Two parallel tubes carry a patient's thigh in a sling between them. At the hip end something must keep them apart, without getting in the way of a leg that is laid in from above.

The tubes' axes are 256 mm apart. Each ends in a plastic elbow with an upright socket, 12.2 mm in bore, which is open from below, starts 13 mm under the tube's axis and ends 4 mm above it. An M5 × 12 screw comes down through the elbow's top and reaches 7 mm into the socket. The underside of the thigh hangs 43 mm below the axes and must not touch your part. Under each tube runs a 12 mm steel rod that leads to the hip. It swings as the knee bends, and with the leg straight its axis is only 54 mm below the tube's; your part must clear it too.

The sling pulls each tube inward with up to 95 N here. The patient can see and touch the part, and it is wiped after every use. Quantity: 300 a year.

Since the leg comes in from above, the tie has to pass underneath. A single 12 mm rod of stainless 304 fills both sockets and needs no welding; it is bent, tapped at both ends and polished.

From each socket it drops straight to 20 mm below the axes, slopes inward, and runs flat at 60 mm depth. Its upper side is then 54 mm down, which leaves 11 mm under the thigh. Sloping the lower corners keeps them clear of the hip rods, by 8 mm with the leg straight; square corners would hit them. But that gap is over 30 mm at 30 degrees of flexion and closes as the leg straightens, so it can crush a finger, which needs 25 mm. Even a bend right at the socket's mouth would leave only 15 mm, so the pinch point stays, and people must be warned of it. The elbows' designer is asked for a yellow hand-crushing sign (ISO 7010-W024) on each elbow, 15 mm high and proof against wiping, on the side toward the hip, where the patient sees it. The writer of the instructions is asked for the line "Keep hands off the frame while it moves". The machine isn't to be used without both. All bends are 18 mm in radius, one and a half diameters, so one former makes them.

The inward pull bends the flat part with 95 N × 60 mm = 5.7 N m, or 34 MPa. Each end gives about 0.2 mm, so the tubes stay parallel. The M5 holes are 10 mm deep, for a screw that enters by 7 mm.

CAD program (CadQuery, mm):

```python
"""Bow."""

import cadquery as cq

SIDES = (-1, 1)  # near, far
FRAME_Y = 128  # half the distance between the side tubes
ROD_D = 12
BOW_TOP = 4
BOW_DROP, BOW_DEPTH, BOW_FLAT, BOW_BEND, BOW_TAP = 30, 60, 80, 18, 10


def bent_bar(points, radius, diameter):
    points = [cq.Vector(*p) for p in points]
    path = cq.Wire.makePolygon(points).fillet(radius)
    start = cq.Plane(origin=points[0], normal=points[1] - points[0])
    return cq.Workplane(start).circle(diameter / 2).sweep(path)


BOW_HALF = [(0, FRAME_Y, BOW_TOP), (0, FRAME_Y, -BOW_DROP), (0, BOW_FLAT, -BOW_DEPTH)]
BOW_PATH = [(x, -y, z) for x, y, z in BOW_HALF] + BOW_HALF[::-1]

taps = (
    cq.Workplane("XY", origin=(0, 0, BOW_TOP))
    .pushPoints([(0, s * FRAME_Y) for s in SIDES])
    .circle(5 / 2)
    .extrude(-BOW_TAP)  # M5
)
bow = bent_bar(BOW_PATH, BOW_BEND, ROD_D).cut(taps)

result = bow
```
